In a small toy gearbox the motor lies at right angles to the gear shafts. Your gear turns the corner at 3.2:1 and passes the drive on. Each robot has three, so 300,000 a year.

Take the motor's axis as level 0, measured along the gear's shaft. The shaft is 2 mm steel, knurled in the middle, and turns with the gear. It runs in the gearbox's cover below and its case above; its upper end, at level 16.4, stops on the floor of the case's blind hole at 16.5. The motor's acetal pinion has 10 teeth, module 0.5, profile shift 0.25 and a tip radius of 3.08; it lies 6 to 10.6 from the shaft's axis.

You drive a 34-tooth acetal wheel, module 0.5, shift −0.25, at 11.25 centres and levels 5.0 to 7.4. That wheel's 4.2 mm hub runs down past your gear to level 1.7. A bearing boss ends at level 1.6, and another gear turns on the same shaft from level 8.0.

Speed is about 2,900 rpm. A stalled motor gives 2.7 N·mm. The gearbox is greased.

Two sets of teeth on one shaft are cheapest as one moulding. Nylon suits it, because both mating gears are acetal and unlike plastics wear less on each other.

The face teeth number 32 and lie between radii 7.6 and 8.9, well inside the pinion's length, so the motor's position along its axis is not critical. Their tips are at level 2.2 and their roots at 3.3, which leaves about 0.2 mm to the pinion's root and tip. Each tooth's section changes along its length to match the pinion at that radius.

The neighbour's hub fixes the largest disc: 11.25 − 2.1 leaves 9.15, and the disc's radius is 9.0. It is 1.3 thick and ends at level 4.6, under the neighbour's wheel.

Above it stands an 11-tooth pinion up to level 7.9. At stall it carries 2.7 × 3.2 / 2.75 = 3.1 N. The 1.9 bore presses on the knurl. A notch 0.5 deep across the pinion's end keeps the gate stub off the next gear.

The part in CadQuery (millimetres):

```python
"""Crown gear. Pressed on its shaft, which runs in case and cover; the shaft's end in the case holds the teeth to their depth.
The motor's axis, level 0 of the brief, lies at z = 9.6 here."""

import math
import cadquery as cq

MODULE, SHIFT = 0.5, 0.25
MOTOR_TEETH = 10
CROWN_TEETH = 32
PINION_TEETH = 11
KNURL_BORE = 1.9
GEAR_STEP = 3.0
END_PLAY = 0.1
MOTOR_AT = 9.6
HUBS_AT = 11.3
SECOND_AT = 14.6
THIRD_AT = SECOND_AT + GEAR_STEP
GATE_SUNK = 0.5
GATE_NOTCH = 1.4
GATE_WELL_R = 5
CROWN_R, CROWN_INNER_R, CROWN_TIP, CROWN_ROOT, CROWN_DISC = 8.9, 7.6, 2.2, 3.3, 1.3  # tip and root: from the motor's axis


def bore(mouth, floor, d):
    """A hole for a pin or peg, d across behind its lead-in."""
    lead = math.copysign(0.3, floor - mouth)
    profile = [(0, mouth - lead / 30), (d / 2 + 0.3, mouth - lead / 30), (d / 2, mouth + lead), (d / 2, floor), (0, floor)]
    return cq.Workplane("XZ").polyline(profile).close().revolve(360, (0, 0), (0, 1))


def teeth(module, count, shift=0.0, addendum=1.0, level=0.0):
    """The outline of a 20 degree involute gear, with a tooth on +x and backlash for moulding."""
    pitch, pressure = module * count / 2, math.radians(20)
    base, root, tip = pitch * math.cos(pressure), pitch - module * (1.25 - shift), pitch + module * (addendum + shift)
    start = max(base, root)
    middle = start + 0.4 * (tip - start)

    def involute(a):
        return math.tan(a) - a

    def half(r):
        return (math.pi / 2 + 2 * shift * math.tan(pressure) - 0.08) / count + involute(pressure) - involute(math.acos(min(base / r, 1)))

    def at(r, side, k):
        angle = 2 * math.pi * k / count + side * half(r)
        return r * math.cos(angle), r * math.sin(angle)

    gear = cq.Workplane("XY", origin=(0, 0, level))
    for k in range(count):
        foot = at(root, -1, k)
        gear = gear.lineTo(*foot) if k else gear.moveTo(*foot)
        if start > root:
            gear = gear.lineTo(*at(start, -1, k))
        gear = (
            gear.threePointArc(at(middle, -1, k), at(tip, -1, k))
            .lineTo(*at(tip, 1, k))
            .threePointArc(at(middle, 1, k), at(start, 1, k))
        )
        if start > root:
            gear = gear.lineTo(*at(root, 1, k))
    return gear.close()


def spur_pinion(level, count=PINION_TEETH):
    return teeth(MODULE, count, SHIFT, 0.9, level)


def crown_section(radius):
    """A crown tooth's section at that radius: the rack that the motor pinion meshes with there."""
    rolling = radius * MOTOR_TEETH / CROWN_TEETH
    pressure = math.acos(MODULE * MOTOR_TEETH / 2 * math.cos(math.radians(20)) / rolling)
    pinion = 2 * rolling * ((math.pi / 2 + 2 * SHIFT * math.tan(math.radians(20))) / MOTOR_TEETH + math.tan(math.radians(20)) - math.radians(20) - math.tan(pressure) + pressure)

    def half(depth):
        return (2 * math.pi * rolling / MOTOR_TEETH - pinion - 0.12) / 2 + (depth - rolling) * math.tan(pressure)

    corners = ((-1, CROWN_ROOT), (-1, CROWN_TIP), (1, CROWN_TIP), (1, CROWN_ROOT))
    return cq.Wire.makePolygon([cq.Vector(radius, side * half(depth), MOTOR_AT + depth) for side, depth in corners], close=True)


def gate_notch(end):
    """Across the end of a pinion, from its bore outward along +x."""
    return cq.Workplane("XY", origin=(0, 0, end - GATE_SUNK)).box(GATE_WELL_R, GATE_NOTCH, GATE_SUNK + 1, centered=(False, True, False))


root = MOTOR_AT + CROWN_ROOT
hub = cq.Workplane("XY", origin=(0, 0, HUBS_AT)).circle(2.1).extrude(root - HUBS_AT)
disc = cq.Workplane("XY", origin=(0, 0, root)).circle(CROWN_R + 0.1).extrude(CROWN_DISC)

tooth = cq.Solid.makeLoft([crown_section(CROWN_INNER_R), crown_section(CROWN_R)], True)
crown = cq.Workplane("XY").polarArray(0, 0, 360, CROWN_TEETH).eachpoint(lambda loc: tooth.moved(loc))

pinion = spur_pinion(root + CROWN_DISC).extrude(THIRD_AT - END_PLAY - root - CROWN_DISC)

result = (
    hub.union(disc)
    .union(crown)
    .union(pinion)
    .cut(bore(HUBS_AT, THIRD_AT, KNURL_BORE))
    .cut(gate_notch(THIRD_AT - END_PLAY))
)
```
